Thirty times a year we need the upright of a camera mast on a firefighting robot.

Datum: its lower end, which stands on a base plate. Its upper end carries a round head plate, whose underside is 698.4 up. The camera on that weighs 0.8 kg, and three thin wire stays run from the head plate down to a railing. At the rear a flat bracket for a radio is attached, centred 268 up; it is 124 wide and 174 high, and weighs 1.9 kg with its radio. When the robot jolts, the radio pushes sideways with up to 100 N.

The picture must stay steady while driving. The mast stands in water, foam and heat, and cables are tied along its outside.

The stays hold the top, so I treat this as a beam fixed at the foot and held at the head. The radio's 100 N then bends the foot with about 13 N m. A round tube of 25 x 2 has a section modulus of 770 mm³, which makes 17 MPa. It could be thinner for strength, but a 2 mm wall is easy to weld to the plates and stands knocks from hose couplings.

A round section is equally stiff whichever way the robot jolts, and cables tie to it well. I choose 304, as bare metal lasts here where paint would chip.

The part is simply sawn to 698.4 with square ends, which set the head plate level. It has no holes: base, head plate and radio bracket are all welded on, and then pickled together with it.

The model, in CadQuery:

```python
"""Mast tube."""

import cadquery as cq

DECK_Z = 930
LID_T = 6
GASKET_GAP = 1.6
LID_Z = DECK_Z + GASKET_GAP + LID_T
MAST_D = 25
MAST_WALL = 2
MAST_TOP = 1640
MAST_PLATE_T = 4
outside = MAST_D
bore = MAST_D - 2 * MAST_WALL
length = MAST_TOP - LID_Z - MAST_PLATE_T

result = cq.Workplane("XY").circle(outside / 2).circle(bore / 2).extrude(length)
```
